Between a motor's frame and its terminal box we need one seal that also holds the six winding leads where they pass through. It must meet IP55 in dusty rooms that are hosed down, on a warm frame.

Take the middle of the joint as datum, with x along the shaft. The frame offers a raised square, 64 × 64 mm outside and 58 × 58 mm inside, so the sealing land is 3 mm wide. The box's flat floor covers it. Inside the land the floor has a window for the board and the leads, a cross of 54 × 40 mm and 40 × 58 mm (x × y). The box stands on the frame on four round metal pads, 7.6 mm across, at x and y = ±25 mm, which fix the gap at 1.6 mm.

A terminal board of 50 × 38 mm, long side along x, stands on the frame in the middle and passes through the joint. The leads are 1.9 mm across and rise at x = −11, 6 and 11 mm, y = ±25.5 mm. They must not chafe on metal, and dropped nuts must not reach the winding. The fitter should not be able to put it in the wrong way round. Yearly need: 50,000.

One flat sheet can do both jobs, so I cut it from 2 mm EPDM on a steel-rule die, with punches for the holes. EPDM stands water and a warm frame. The pads close the joint to 1.6 mm, which squeezes the sheet by 20% however hard the screws are tightened.

It is 66 mm square, 1 mm more than the frame's land on every side, so the land stays covered if the gasket lies slightly off. The pads pass through 8 mm holes with 0.2 mm to spare all round, and these holes end where the 3 mm land begins.

The middle is open by 50.4 × 38.4 mm. That leaves 0.2 mm round the board, too little for a nut to fall through.

Each lead is gripped in a 1.8 mm hole, 0.1 mm smaller than itself, which holds it away from the metal edges. There are eight such holes for six leads. The two spare ones make the pattern symmetrical, so the gasket fits either way round.

The part in FreeCAD (millimetres):

```python
"""Box gasket. It closes the pedestal round the board and is the leads' grommet. Two of its eight small holes stay empty, so that it fits either way round."""

import FreeCAD as App
import Part
from FreeCAD import Vector

PEDESTAL_R = 3
GASKET_T = 2
GASKET_W = 66
BOX_PAD_D, GASKET_PLAY = 7.6, 0.4  # the box stands on the frame on four pads that pass its gasket, metal on metal
BOX_PITCH = 50
BOARD_L = 50
BOARD_W = 38
BOARD_R = 2
BOARD_OPENING = (BOARD_L + GASKET_PLAY, BOARD_W + GASKET_PLAY, BOARD_R + GASKET_PLAY / 2)
LEAD_HOLE, LEAD_HOLE_X, LEAD_HOLE_Y = 1.8, (-11, 6, 11), 25.5  # the gasket grips each lead of 1.9
BOX_HOLES = [Vector(x, y, 0) for x in (-BOX_PITCH / 2, BOX_PITCH / 2) for y in (-BOX_PITCH / 2, BOX_PITCH / 2)]
LEAD_HOLES = [Vector(side * x, y, 0) for x in LEAD_HOLE_X[1:] for side in (-1, 1) for y in (-LEAD_HOLE_Y, LEAD_HOLE_Y)]


def rounded_plate(length, width, radius):
    """Plate of the gasket's thickness, centred on the origin, with round corners."""
    plate = Part.makeBox(length, width, GASKET_T, Vector(-length / 2, -width / 2, 0))
    corners = [e for e in plate.Edges if e.BoundBox.ZLength > GASKET_T / 2]
    return plate.makeFillet(radius, corners)


gasket = rounded_plate(GASKET_W, GASKET_W, PEDESTAL_R)
openings = [rounded_plate(*BOARD_OPENING)]
openings += [Part.makeCylinder((BOX_PAD_D + GASKET_PLAY) / 2, GASKET_T, hole) for hole in BOX_HOLES]
openings += [Part.makeCylinder(LEAD_HOLE / 2, GASKET_T, hole) for hole in LEAD_HOLES]

result = gasket.cut(openings)
Part.show(result)
```
